- Bright ring that holds the lens on a scale's dial. It should come off by hand for service, yet not work loose.
- Datum: dial axis and the underside of the housing's band.
- Band: 170 mm outside diameter, 2.2 mm thick, plastic. Four notches in it, evenly spaced, are 15 mm wide and 2 mm deep. Below the band the housing's wall has a radius of 81 mm.
- Lens: 164 mm in diameter, its top face 16.5 mm above the datum, top edge rounded by 1.5 mm. It rests on a ring and only needs holding down.
- The dial's marks end at a radius of 71 mm and must stay in view.
- Shoes will knock it; it is wiped with a damp cloth.
- Quantity: 20,000 a year.

The notched band suggests a bayonet: the ring drops on, turns and grips underneath, with no screws in sight. I draw it from 0.8 mm 430 stainless and polish it, so knocks and wiping take no coating off.

The ring is 172 mm across and has 0.2 mm of play round the band. Its top lip reaches in to a radius of 77 mm. That covers 5 mm of the lens and leaves the marks free. The outer edge has a 5 mm radius, which suits the draw and is kind to ankles.

Four lugs, 12 mm wide, pass the 15 mm notches. They are left straight by the trimming tool and folded in under the band when the ring is first fitted. So they pinch it tight whatever the moulding's thickness, and a firm twist back to the notches frees them. Folded, they reach in to 83.3 mm: 1.7 mm of hold on the band, and 2.3 mm clear of the wall below.

The part in FreeCAD (millimetres):

```python
"""Bezel. Drawn bayonet ring. Its lugs are tucked tight under the housing's band when it is first fitted."""

from math import pi, sqrt
import FreeCAD as App
import Part
from FreeCAD import Vector

BEZEL_R, BEZEL_T, BEZEL_IN, BEZEL_EDGE = 86, 0.8, 77, 5
LUGS = 4
LUG_B = 12
LUG_L = 2.7
LENS_Z = 123.5
LENS_T = 3
BAND_Z = 110
BEZEL_H = LENS_Z + LENS_T + BEZEL_T - BAND_Z

tucked = True

AXIS = Vector(0, 0, 1)


def line(*points):
    return Part.makePolygon([Vector(x, 0, z) for x, z in points])


def quarter(x, z, radius, up):
    """Outer quarter arc about (x, z), above or below the centre."""
    s = 1 if up else -1
    d = radius / sqrt(2)
    return Part.Arc(
        Vector(x + radius, 0, z), Vector(x + d, 0, z + s * d), Vector(x, 0, z + s * radius)
    ).toShape()


r, t, flat = BEZEL_R, BEZEL_T, LUG_L - BEZEL_T * (1 - pi / 4)
edge_x, edge_z = r - BEZEL_EDGE, BEZEL_H - BEZEL_EDGE
if tucked:
    bend = t - 0.01
    section = [
        line((r - t, edge_z), (r - t, 0), (r - LUG_L, 0), (r - LUG_L, -t), (r - bend, -t)),
        quarter(r - bend, bend - t, bend, False),
        line((r, bend - t), (r, edge_z)),
    ]
else:
    section = [line((r - t, edge_z), (r - t, -flat), (r, -flat), (r, edge_z))]

section += [
    quarter(edge_x, edge_z, BEZEL_EDGE, True),
    line((edge_x, BEZEL_H), (BEZEL_IN, BEZEL_H), (BEZEL_IN, BEZEL_H - t), (edge_x, BEZEL_H - t)),
    quarter(edge_x, edge_z, BEZEL_EDGE - t, True),
]

# the seam of the revolved ring lies midway between two lugs
ring = Part.Face(Part.Wire(section)).revolve(Vector(0, 0, 0), AXIS, 360)
ring = ring.rotated(Vector(0, 0, 0), AXIS, 180 / LUGS)

# below z = 0 only the lugs stay
lug = Part.makeBox(r + 5, LUG_B, LUG_L, Vector(0, -LUG_B / 2, -LUG_L))
lugs = [lug.rotated(Vector(0, 0, 0), AXIS, i * 360 / LUGS) for i in range(LUGS)]
gaps = Part.makeCylinder(r + 1, LUG_L, Vector(0, 0, -LUG_L)).cut(lugs)

result = ring.cut(gaps)
Part.show(result)
```
